- Centre piece of a small universal joint at the end of a printer's arm. Each printer has 12, so 600 are needed a year.
- Two axes cross at its centre, at right angles: X, the pivot, and Y, the fork's pin.
- Pivot: a ground 3.00 mm shank through two ears 14.1 mm apart. A spring washer takes 0.6 mm of that gap. The block turns on the shank.
- Pin: 4.55 mm where it sits fast in the block. It has a 3.2 mm cross hole for the pivot and a 4.97 mm shoulder that stops against one side.
- Fork: 10 mm clear between its legs along Y, and 8.5 mm from the centre to its crotch. It swings 30° each way about the pin.
- Load: 30 N along the arm, reversing.
- Play in the joint shows up directly in the print.

Play decides this part, so the two holes matter more than the outside. Both are reamed after printing, square to each other in a jig: 3.03 mm for the pivot, which leaves 0.03 mm, and 4.5 mm for the pin, a press of 0.05 mm.

The shape is two crossed hexagons, 8 mm across flats. One is 13.5 mm long and fills the ears' gap beside the washer. The other is 9.6 mm long, which leaves 0.2 mm to each leg of the fork. At 30° of swing its corner reaches 6.75 sin 30° + 4 cos 30° = 6.8 mm toward the crotch, inside the 8.5 mm.

The pin takes the middle of the pivot's bore, so about 9 mm carry the load: 30/(3 × 9) = 1.1 MPa, easy for PETG. The block is printed solid, lying on a flat that both hexagons share.

The model, in OpenSCAD:

```openscad
// Cross block. It pitches about X; the fork swings about Y.

$fn = 96;

EDGE_BREAK = 0.3;
PIVOT_HOLE = 3.03;
BLOCK_L = 13.5;
BLOCK_T = 8;
BLOCK_W = 9.6;
FORK_HOLE = 4.5;
eps = 0.01;

along_x = [90, 0, 90];
along_y = [-90, 0, 0];

// A through hole along Z, centred, both mouths chamfered by lead_in.
module hole(d, length, lead_in = 0) {
    cylinder(d = d, h = length + 2 * eps, center = true);
    if (lead_in > 0)
        for (end = [0, 1])
            mirror([0, 0, end])
                translate([0, 0, -length / 2 - eps])
                    cylinder(r1 = d / 2 + lead_in + eps, r2 = d / 2 - eps,
                             h = lead_in + 2 * eps);
}

// A hexagonal prism along Z, centred, a corner toward X.
module hexagon(across_flats, length) {
    cylinder(r = across_flats / 2 / cos(30), h = length, center = true, $fn = 6);
}

difference() {
    union() {
        rotate(along_x) hexagon(BLOCK_T, BLOCK_L);
        rotate(along_y) hexagon(BLOCK_T, BLOCK_W);
    }
    rotate(along_x) hole(PIVOT_HOLE, BLOCK_L, EDGE_BREAK);
    rotate(along_y) hole(FORK_HOLE, BLOCK_W);
}
```
